- Right side wall of a robot's camera head; carries one end of the tilt shaft.
- Datum: pan axis and underside of the head's floor. Inner face at 68, outer at 80 at most, as a camera arm swings from 82.
- Tilt shaft: 25 across, 115 up; its shoulder for the bearing stands at 68. Bearing 25 × 37 × 7, seal 25 × 32 × 4. The opposite bearing locates the shaft; this one must slide, against a wave washer 1 high.
- Floor: 4 mm dowels stand out 5, at ±43 and 5 up. Inside, M4 threads at 10 forward and 29 back, 29 up.
- Two 2 mm covers on 0.8 tape wrap its edge. Their outline, out/up: 56/0, 67/11, 67/100, 49/143, 32/153. M3 screws, 74 from the pan axis: 60.4/4.4 and 40.5/148, front and rear.
- The arm's 4 mm pin, on a 28 radius, reaches in to 78. With the cameras level it stands straight ahead of the shaft; + is looking up. It must stop tilt 3° beyond −30° and +90°, at 13 N m.
- Bearing load 300 N. Rain. 60 a year.

The shaft's parts fill the thickness exactly. From inside come 7 mm of bearing and 1 mm of washer, then a shoulder, then 4 mm of seal: 12 mm. I mill the plate from 6061, with both bores made from the inner face in one set-up so that they line up.

The bearing's seat is 37.02 mm, slightly loose. The shaft can then grow with heat while the washer takes up the play.

The front dowel has a round hole and locates the plate. The rear one has a 5 × 4.04 mm slot and only levels it, since two round holes would fight over their spacing.

A curved groove in the outer face, 5 mm wide and 3 mm deep, guides the pin, and its ends are the stops. At 13 N m the pin presses with 464 N on 8 mm², or 58 MPa.

The edge lies 2.8 mm inside the covers' outline, for sheet and squeezed tape. It holds four M3 threads. The two screws into the M4 threads inside are counterbored, clear of the arm.

The part in FreeCAD (millimetres):

```python
"""Right plate. The origin lies on the tilt axis, in the outer face: 80 out from the pan axis and 115 above the floor's underside. x runs forward, y up, z outward."""

import math
import FreeCAD as App
import Part
from FreeCAD import Vector

SKIN = 2
THIN_GASKET = 0.8
HEAD_Z, HEAD_FLOOR, SIDE_PLATE = 700, 10, 12
HEAD_PROFILE = ((56, 0), (67, 11), (67, 100), (49, 143), (32, 153), (0, 153))  # out from the pan axis, up from HEAD_Z
COVER_SCREWS = ((0, 0.4), (3, 0.5))  # which face of the profile, and how far along it
CLEAT_SCREWS = ((-10, 29), 19)
TILT_Z, TILT_RANGE, STOP_RADIUS, STOP_OVERRUN = 815, (-30, 90), 28, 3
TILT_SEAT, TILT_SEAL, TILT_BEARING_WIDTH = 37, 32, 7  # bearing 6805, seal 25 x 32
TILT_FLOAT, DOWEL_Y, DOWEL = 1, 43, (4, 12, 5)  # room for the right bearing's wave washer; the side plates' dowels, and how far they stand out
DOWEL_SLOT = (5, 4.04)  # the front dowel locates a side plate, the rear one only levels it in this slot
PITCH = {2: 0.4, 3: 0.5, 4: 0.7, 5: 0.8, 6: 1, 8: 1.25, 10: 1.5}
CLEAR = {2: 2.4, 3: 3.4, 4: 4.5, 5: 5.5, 6: 6.6, 8: 9, 10: 11}
PRESS = 0.02  # the left bearing's seat is this much under its ring (N7), the right one's this much over
UP = Vector(0, 0, 1)
ROOT2 = math.sqrt(2)
SIDES = (1, -1)


def polar(radius, angle):
    return Vector(radius * math.cos(math.radians(angle)), radius * math.sin(math.radians(angle)), 0)


def on_cover(side, leg, share):
    """A place on one face of the head's covers, and the way out of it."""
    (x0, y0), (x1, y1) = HEAD_PROFILE[leg:leg + 2]
    position = Vector(side * (x0 + (x1 - x0) * share), HEAD_Z - TILT_Z + y0 + (y1 - y0) * share, -SIDE_PLATE / 2)
    return position, Vector(side * (y1 - y0), x0 - x1, 0).normalize()


def drill(shape, places, d, depth, above=0):
    """Holes that go in against each place's outward direction."""
    for position, out in places:
        shape = shape.cut(Part.makeCylinder(d / 2, depth + above, position + out * above, out * -1))
    return shape


def tap(shape, places, d, depth, above=0):
    """Blind threads, each with three pitches of core hole under it."""
    shape = drill(shape, places, d, depth, above)
    return drill(shape, places, round(d - PITCH[d], 1), depth + 3 * PITCH[d])


def lead_in(shape, position, out, d):
    """The chamfer at a bore's mouth."""
    return shape.cut(Part.makeCone(d / 2 + 0.5, d / 2 - 0.1, 0.6, position, out * -1))


def both_sides(points):
    return [*points, *[Vector(-p.x, p.y, p.z) for p in points[::-1]]]


def shifted(points, distance):
    """A line of points moved to its left."""
    points = [Vector(x, y, 0) for x, y in points]
    ways = [(b - a).normalize() for a, b in zip(points, points[1:])]
    normals = [Vector(-w.y, w.x, 0) for w in ways]
    pairs = zip([normals[0], *normals], [*normals, normals[-1]])
    return [p + (m + n) * (distance / (1 + m.dot(n))) for p, (m, n) in zip(points, pairs)]


UNDER_COVER = SKIN + THIN_GASKET
seat, depth = TILT_SEAT + PRESS, TILT_BEARING_WIDTH + TILT_FLOAT
floor_y = HEAD_Z - TILT_Z
inside = Vector(0, 0, -SIDE_PLATE)

inner = [p + Vector(0, floor_y, 0) for p in shifted(HEAD_PROFILE, UNDER_COVER)[1:-1]]
foot = Vector(HEAD_PROFILE[0][0] - UNDER_COVER * ROOT2, floor_y, 0)
edge = both_sides([foot, *inner])
plate = Part.Face(Part.makePolygon([*edge, edge[0]])).extrude(inside)
corners = [e for e in plate.Edges if e.BoundBox.ZLength > SIDE_PLATE / 2 and e.CenterOfMass.y > floor_y + 1]
plate = plate.makeFillet(SKIN - THIN_GASKET, corners)

plate = plate.cut(Part.makeCylinder(TILT_SEAL / 2, SIDE_PLATE, inside))
plate = plate.cut(Part.makeCylinder(seat / 2, depth, inside))
plate = lead_in(plate, Vector(0, 0, 0), UP, TILT_SEAL)
plate = lead_in(plate, inside, UP * -1, TILT_SEAT)

# the stop pin's groove
low, high = TILT_RANGE[0] - STOP_OVERRUN + 1, TILT_RANGE[1] + STOP_OVERRUN - 1
middle = (low + high) / 2
r = 5 / 2
inner_r, outer_r = STOP_RADIUS - r, STOP_RADIUS + r
groove = Part.Wire([
    Part.Arc(polar(outer_r, low), polar(outer_r, middle), polar(outer_r, high)).toShape(),
    Part.Arc(polar(outer_r, high), polar(STOP_RADIUS, high) + polar(r, high + 90), polar(inner_r, high)).toShape(),
    Part.Arc(polar(inner_r, high), polar(inner_r, middle), polar(inner_r, low)).toShape(),
    Part.Arc(polar(inner_r, low), polar(STOP_RADIUS, low) + polar(r, low - 90), polar(outer_r, low)).toShape(),
])
plate = plate.cut(Part.Face(groove).extrude(Vector(0, 0, -3)))

cleat = [(Vector(-y, floor_y + HEAD_FLOOR + CLEAT_SCREWS[1], 0), UP) for y in CLEAT_SCREWS[0]]
plate = drill(plate, cleat, CLEAR[4], SIDE_PLATE)
plate = drill(plate, cleat, 7.5, 4.5)

rear, front = [Vector(x, floor_y + HEAD_FLOOR / 2, -SIDE_PLATE) for x in (-DOWEL_Y, DOWEL_Y)]
plate = drill(plate, [(front, UP * -1)], DOWEL[0] + 0.02, DOWEL[2] + 1.5)
r = DOWEL_SLOT[1] / 2
end = DOWEL_SLOT[0] / 2
c = end - r
slot = Part.Wire([
    Part.LineSegment(rear + Vector(-c, -r, 0), rear + Vector(c, -r, 0)).toShape(),
    Part.Arc(rear + Vector(c, -r, 0), rear + Vector(end, 0, 0), rear + Vector(c, r, 0)).toShape(),
    Part.LineSegment(rear + Vector(c, r, 0), rear + Vector(-c, r, 0)).toShape(),
    Part.Arc(rear + Vector(-c, r, 0), rear + Vector(-end, 0, 0), rear + Vector(-c, -r, 0)).toShape(),
])
plate = plate.cut(Part.Face(slot).extrude(Vector(0, 0, DOWEL[2] + 1.5)))

cover_holes = [on_cover(side, leg, share) for side in SIDES for leg, share in COVER_SCREWS]
plate = tap(plate, [(p - out * UNDER_COVER, out) for p, out in cover_holes], 3, 7, 0.1)

result = plate.removeSplitter()
Part.show(result)
```
